Top and right wall of a power supply's case, 68 x 185 x 39 mm, sliding in a close bay: no heads outside. x runs from the left face, y back from the front, z up.
- Base: left wall's inner face x 0.8; M3 screws through it at y 40, 110, 180.3, z 33.1. Its right sill, outer face x 67.1, has windows 8.6 wide at floor level, y 27.5, 98, 171. Its partition, x 43-43.8, needs steadying fore and aft in a top notch, y 13.8-24.2, down to z 34.4.
- Fan: x 1.9-41.9, to y 29.3, z 39.5. Its leads pass the left wall below z 35, to y 35.
- Front panel's right flange: screw at y 3.9, z 33.1; slot 5.1 x 17.3 at y 7.5, z 16.3, to take 50 N.
- Right wall, 4 mm rivets: latch y 53, 63, z 29.6; grille y 180.3, z 15.7, 31.2. The grille's left flange, outer face x 1.7, is tapped for the base's rear M3 screw.
- Catch: y 6-14, z 36.4-37.4.
- Board tab: y 177.2-181.2, z 4-5.6, to x 67.9.

300,000 yearly.

One folded sheet of 0.8 mm galvanised steel, from a progressive die, makes the top, the right wall and a lip inside the base's left wall. The lip has drawn M3 collars for the two forward screws and a clearance hole for the rear one. From y 30 to 35.5 it is cut back to z 35, where the fan's leads pass.

Three hooks, 8 wide, go into the sill's windows and hold the right side down, so only the left side and the front corner need screws. The screw and rivet holes in the right wall are countersunk.

The top is open over the fan, 42.6 x 30. Beside that opening a claw, 10 wide, folds down into the partition's notch with 0.2 play at each end, and stops the partition from leaning when the handle is pulled.

An embossed rib, 1 high, fills the front panel's slot and shares the cord's tug with the front screw. A notch at y 5.5 to 14.5 lets the catch out, and a slot with 0.4 play takes the board's tab.

CAD program (FreeCAD, mm):

```python
"""Cover. Top and right wall. Three hooks reach under the base's sill, a claw through its partition, and a lip stands inside the left wall."""

import math

import FreeCAD as App
import Part
from FreeCAD import Vector

WIDTH, LENGTH, HEIGHT = 68, 185, 39
T, R = 0.8, 0.8  # sheet and inside bend radius
BEND = T + R
GAP = 0.1  # between nested walls
RELIEF = 0.9
WALL_TOP = HEIGHT - T
HOOK_YS, HOOK_W, HOOK_X = (27.5, 98, 171), 8, 65.2
LIP_Z, LIP_NOTCH = 30.5, (35.5, 35)  # the cover's left flange: its lower edge, and the y and z to which it is cut back over the fan's leads
SCREW_Z, FRONT_SCREW_Y = 33.1, 3.9
REAR_Y, REAR_RIVET_ZS = 180.3, (15.7, 31.2)
LEFT_SCREW_YS = (40, 110, REAR_Y)
M3, M3_CLEAR, COLLAR_H = 3, 3.4, 1
SINK_D, SINK_CONE = 5.4, 120  # countersinks of the flush screws
RIVET_HOLE = 4.1
RIVET_HEAD = 4.9
RIVET_SINK = (RIVET_HOLE, RIVET_HEAD, 90)
NOTCH_Y, NOTCH_X = (5.5, 14.5), 66  # the catch stands out here
RIB_AT, RIB = (7.5, 16.3), dict(l=15, w=3, r=1.4, h=1)  # keys the right wall to the panel's flange against the cord's pull
RECESS_AT, RECESS = (128, 32.8), dict(l=22, w=6.8, r=0.4, h=0.3)
BEAD_Y, BEAD = 179, dict(l=52, w=1.6, r=0.7, h=0.5)
FAN_BAY = (42.6, 30)
CLAW_Y = (14, 24)
CLAW_X = 45.6
CLAW_Z = 34.8
LATCH_T = 1
LATCH_TOP = 37.4
LEAF_Z = 29.6
LEAF_RIVET_YS = (53, 63)
SLOT_Z = LATCH_TOP - LATCH_T - 0.4
BOARD_T = 1.6
BOARD_Z = 4
KEY_Y = (177.2, 181.2)  # a tab of the board stands in the right wall, and backs its screws against the mating force


def block(xs, ys, zs):
    return Part.makeBox(
        xs[1] - xs[0], ys[1] - ys[0], zs[1] - zs[0], Vector(xs[0], ys[0], zs[0])
    )


def about(middle, size):
    return middle - size / 2, middle + size / 2


def edges_along(shape, axis):
    """Straight edges of a block that run along an axis."""
    return [e for e in shape.Edges if abs(e.tangentAt(e.FirstParameter).dot(axis)) > 0.999]


def folded(ys, outer, inner):
    """Bent sheet between the x and z points of its outer and inner faces."""
    points = [Vector(x, ys[0], z) for x, z in outer + inner[::-1]]
    profile = Part.Face(Part.makePolygon(points + points[:1]))
    sheet = profile.extrude(Vector(0, ys[1] - ys[0], 0))
    for points, radius in ((outer, BEND), (inner, R)):
        for x, z in points[1:-1]:
            corner = Vector(x, sum(ys) / 2, z)
            edge = min(sheet.Edges, key=lambda e: (e.CenterOfMass - corner).Length)
            sheet = sheet.makeFillet(radius, [edge])
    return sheet


def mound(l, w, r, h):
    """One side of an emboss: a flat top, oblong, on walls at 45 degrees."""
    # its foot reaches T / 2 below the face it stands on
    form = block(about(0, l + 2 * h), about(0, w + 2 * h), (-T / 2, h))
    form = form.makeFillet(r + h, edges_along(form, Vector(0, 0, 1)))
    top = max(form.Faces, key=lambda f: f.CenterOfMass.z)
    return form.makeChamfer(h, top.Edges)


def drill(x, y, z, diameter, depth):
    """A hole from x to the left."""
    return Part.makeCylinder(diameter / 2, depth, Vector(x, y, z), Vector(-1, 0, 0))


def sunk_hole(y, z, diameter, sink, angle):
    """A countersunk hole through the right wall."""
    cone_h = sink / 2 / math.tan(math.radians(angle / 2))
    cone = Part.makeCone(sink / 2, 0, cone_h, Vector(WIDTH, y, z), Vector(-1, 0, 0))
    return drill(WIDTH, y, z, diameter, T).fuse(cone)


# origin on the inner face, direction of the length, direction of the emboss
COVER_EMBOSSES = [((WIDTH - T, *RIB_AT), (0, 0, 1), (-1, 0, 0), RIB),
                  ((WIDTH - T, *RECESS_AT), (0, 1, 0), (-1, 0, 0), RECESS),
                  ((WIDTH / 2, BEAD_Y, WALL_TOP), (1, 0, 0), (0, 0, -1), BEAD)]

left, claw = T + GAP, FAN_BAY[0]  # outer faces
cover = folded(
    (0, LENGTH),
    [(left, LIP_Z), (left, HEIGHT), (WIDTH, HEIGHT), (WIDTH, 0)],
    [(left + T, LIP_Z), (left + T, WALL_TOP), (WIDTH - T, WALL_TOP), (WIDTH - T, 0)],
)
cover = cover.cut(block((0, FAN_BAY[0]), (0, FAN_BAY[1]), (0, HEIGHT)))
cover = cover.cut(block((0, left + T), (0, LIP_NOTCH[0]), (0, LIP_NOTCH[1])))

claw_end = claw + T / 2 + BEND
cover = cover.cut(block((0, claw_end), (CLAW_Y[0] - RELIEF, CLAW_Y[1] + RELIEF), (0, HEIGHT)))
cover = cover.fuse(folded(
    CLAW_Y,
    [(claw_end, HEIGHT), (claw, HEIGHT), (claw, CLAW_Z), (CLAW_X, CLAW_Z)],
    [(claw_end, WALL_TOP), (claw + T, WALL_TOP), (claw + T, CLAW_Z + T), (CLAW_X, CLAW_Z + T)],
))

hook_top = BEND + T / 2
for y in HOOK_YS:
    cover = cover.cut(block((WIDTH - T, WIDTH), about(y, HOOK_W + 2 * RELIEF), (0, hook_top)))
    cover = cover.fuse(folded(
        about(y, HOOK_W),
        [(WIDTH, hook_top), (WIDTH, 0), (HOOK_X, 0)],
        [(WIDTH - T, hook_top), (WIDTH - T, T), (HOOK_X, T)],
    ))
cover = cover.removeSplitter()

cover = cover.cut(block((NOTCH_X, WIDTH), NOTCH_Y, (SLOT_Z, HEIGHT)))
key_slot = block(
    (WIDTH - T, WIDTH),
    about(sum(KEY_Y) / 2, KEY_Y[1] - KEY_Y[0] + 0.8),
    about(BOARD_Z + BOARD_T / 2, BOARD_T + 0.8),
)
key_slot = key_slot.makeFillet(0.4, edges_along(key_slot, Vector(1, 0, 0)))
cover = cover.cut(key_slot)

# screw and rivet holes
cover = cover.cut(drill(left + T, REAR_Y, SCREW_Z, M3_CLEAR, T))
cover = cover.cut(sunk_hole(FRONT_SCREW_Y, SCREW_Z, M3_CLEAR, SINK_D, SINK_CONE))
for y, z in [(y, LEAF_Z) for y in LEAF_RIVET_YS] + [(REAR_Y, z) for z in REAR_RIVET_ZS]:
    cover = cover.cut(sunk_hole(y, z, *RIVET_SINK))

for origin, along, normal, sizes in COVER_EMBOSSES:
    along, normal = Vector(*along), Vector(*normal)
    form = mound(**sizes)
    form.Placement = App.Placement(
        Vector(*origin), App.Rotation(along, normal.cross(along), normal, "ZXY")
    )
    hollow = form.translated(normal * -T)
    cover = cover.fuse(form).cut(hollow)

# tapped M3 collars drawn out of the lip
for y in LEFT_SCREW_YS[:-1]:
    cover = cover.fuse(drill(left + T + COLLAR_H, y, SCREW_Z, M3 + T, COLLAR_H))
    cover = cover.cut(drill(left + T + COLLAR_H, y, SCREW_Z, M3, 2 * max(T, COLLAR_H)))

result = cover.removeSplitter()
Part.show(result)
```
